Where a robot's cable harness loops over its elbow, it needs a shield in front and a point to be tied to.

Measure from the midpoint of two M8 threads, 60 mm apart one above the other, on a vertical pad at the elbow's side. "Ahead" runs along the forearm, "out" is square to the pad.

- The pad reaches 55 mm back, 31 mm ahead, and 52 mm up and down.
- Below the pad, a cast web and apron stand 17 mm or more proud of its face. Their top edge slopes from 49 mm down at 75 mm back to 74 mm down at 1 mm back, then runs level to 53 mm ahead.
- The harness, about 37 mm thick, runs outward. Its axis lies 28 mm ahead and must be held 117 mm out.
- The shield stands between the harness and whatever comes from ahead.
- The moving loop pulls with up to 100 N, forward or back.
- Cable ties must be replaceable without removing the part.
- Chips and dust. 3,000 a year.

The shield must stand square to the pad, so an L of 3 mm mild steel S235 is laser-cut, bent once and powder coated.

The short leg lies on the pad with two 9 mm holes. The long leg rises 47 mm ahead of the screws, which puts its rear face against the harness: 28 mm plus half of 37. It reaches 137 mm out, 20 mm past the tie point. The width of 136 mm shields the harness well above and below. Two 9 mm holes, 92 mm apart, let a tie pass round the harness from the open side. They lie 117 mm out, level with the tie point; at 111 mm they would hold the harness 6 mm short of it.

A 100 N pull at the tie holes, about 115 mm from the short leg, gives 11.5 N m. The weakest section is at the screws: (136 − 18) × 3² / 6 = 177 mm³, so 65 MPa. Outer corners are rounded to 5 mm.

The short leg's lower rear corner is bevelled by 20 × 20 mm instead. Merely rounded, it would foul the cast web: it would overlap by only 0.04 mm, but castings vary by far more, so the leg might not lie flat on the pad. The bevel leaves a gap of 5 mm and keeps the section at the screws whole.

CAD program (OpenSCAD, mm):

```openscad
/*
Elbow guard.

The piece is built with x out, y up and z ahead; the midpoint of the two M8 threads lies at (-9, 0, -47).
ELBOW_GUARD_AT and the screws' places are given in the elbow's own frame: x ahead, y out, z up.
*/

$fn = 96;
eps = 0.01;

CLEARANCE = 9;  // M8

SHEET_CORNER = 5;
ELBOW_GUARD_AT = [252, 152, 264];
thickness = 3;
width = 136;
path = [[-6, -70], [-6, 0], [128, 0]];  // corners of the underside in x, z
ELBOW_GUARD_BEVEL = 20;  // takes the short leg's lower rear corner clear of the cast web
ELBOW_GUARD_BOLTS = [for (z = [234, 294]) [205, 143, z]];

low = -width / 2;
inner = path[0][0];
rear = path[0][1];
end = path[2][0];

function arc(centre, r, from, to, steps = $fn / 4) =
    [for (i = [0 : steps]) let (a = from + (to - from) * i / steps) centre + r * [cos(a), sin(a)]];

// A strip bent along its path with an inside radius of one thickness.
module fold() {
    t = thickness;
    centre = path[1] + [t, -t];
    rotate([90, 0, 0])
        linear_extrude(width, center = true)
            polygon(concat(
                [path[0]],
                arc(centre, t, 180, 90),
                [path[2], path[2] + [0, t]],
                arc(centre, 2 * t, 90, 180),
                [path[0] - [t, 0]]
            ));
}

// The waste outside a rounded corner whose tip lies at the origin, with the metal toward -x and -y.
module corner(r) {
    translate([-r, -r])
        difference() {
            square(r + eps);
            circle(r);
        }
}

// Cuts a y, z profile through the short leg.
module cut_short_leg() {
    translate([inner - thickness - eps, 0, 0])
        rotate([90, 0, 90])
            linear_extrude(thickness + 2 * eps)
                children();
}

// Cuts an x, y profile through the long leg.
module cut_long_leg() {
    translate([0, 0, -eps])
        linear_extrude(thickness + 2 * eps)
            children();
}

difference() {
    fold();

    cut_long_leg() {
        for (side = [0, 1])
            mirror([0, side])
                translate([end, width / 2])
                    corner(SHEET_CORNER);
        for (y = [-46, 46])
            translate([108, y])
                circle(d = 9);
    }

    cut_short_leg() {
        translate([width / 2, rear])
            mirror([0, 1])
                corner(SHEET_CORNER);
        // bevel
        polygon([
            [low - eps, rear - eps],
            [low + ELBOW_GUARD_BEVEL + eps, rear - eps],
            [low - eps, rear + ELBOW_GUARD_BEVEL + eps]
        ]);
        for (p = ELBOW_GUARD_BOLTS)
            translate([p[2] - ELBOW_GUARD_AT[2], p[0] - ELBOW_GUARD_AT[0]])
                circle(d = CLEARANCE);
    }
}
```
